Two brake leads, each 0.9 across, pass through a cast wall from a dusty friction brake into an encoder's room. Fill the hole round them, so that dust stays out and the leads do not rub on the casting.

The hole is cored. It is 6.0 across at its small end, on the brake's side, and widens by 1.5 degrees a side toward the encoder. Measured from that small end, the sloping wall lies between about 1.3 and 4.2 at the hole's centre, and 0.4 further toward the encoder for each mm outward from the shaft. The brake's back is 10 mm away on one side and the encoder's board 10 mm away on the other. The leads come with their plug already on; it is 3.8 by 3.9 across, latch included, and goes through the bare hole first. Fitting is by thumb, from the encoder's side. Nothing pulls on the leads. The place reaches 100 °C. One per motor, 30,000 motors a year.

A cored hole has draft, so I use its taper instead of machining it away. The grommet is a bung with the same 1.5 degrees, 6.4 across at the small end and 6.6 at the large one. It is 0.4 oversize over its whole length, and friction holds it.

It is 4.6 long, because the wall slopes. At the hole's outermost point the wall only begins 2.5 from the small end, so 4.6 leaves about 2 mm of contact there, and a 3 mm bung would have 0.5. A 0.5 radius on the small end starts it in the hole.

A closed ring couldn't be put on the leads: their plug is 3.8 by 3.9 across and the bore only 2.6, which is 1.3 less than the longer side alone, before the corners count. So the bung has one slit, a plain blade cut from the bore to the outside over the full 4.6 length. It opens over the leads behind the plug, one lead at a time. The slit is drawn 0.1 wide, and the 0.4 oversize presses it shut in the hole, since 0.4 off the diameter takes about 1.3 off the circumference.

The 2.6 bore passes the two leads, which are 1.8 across side by side. Some gap remains round them, so this is a dust baffle and not a tight seal. Moulded NBR is soft enough to press in by thumb and is good for 100 °C.

The part in build123d (millimetres):

```python
"""Lead grommet. A tapered bung round the brake's leads, which keeps the brake's dust from the encoder. Its small end is z = 0."""

import math
from build123d import *

DRAFT = 1.5
GROMMET_L = 4.6
GROMMET_PRESS = 0.4
GROMMET_SLIT = 0.1  # a blade cut, which lets the bung on to the leads behind their plug
BRAKE_WAY_D = 6
BRAKE_WAY_BORE = 2.6


def tan(degrees):
    return math.tan(math.radians(degrees))


def outline(points, plane=Plane.XY):
    """A closed outline; a third number rounds that corner."""
    with BuildSketch() as sketch:
        with BuildLine():
            Polyline(*[p[:2] for p in points], close=True)
        make_face()
        for x, y, radius in (p for p in points if len(p) == 3):
            fillet(sketch.vertices().sort_by_distance((x, y, 0))[0], radius)
    return plane * sketch.sketch


def half_section(*points):
    """(radius, z) corners, to be revolved about Z."""
    return outline(points, Plane.XZ)


outside, bore = (BRAKE_WAY_D + GROMMET_PRESS) / 2, BRAKE_WAY_BORE / 2
with BuildPart() as grommet:
    revolve(half_section((bore, 0), (outside, 0, 0.5), (outside + GROMMET_L * tan(DRAFT), -GROMMET_L), (bore, -GROMMET_L)), Axis.Z)
    Box(BRAKE_WAY_D, GROMMET_SLIT, 3 * GROMMET_L, align=(Align.MIN, Align.CENTER, Align.CENTER), mode=Mode.SUBTRACT)

result = grommet.part
```
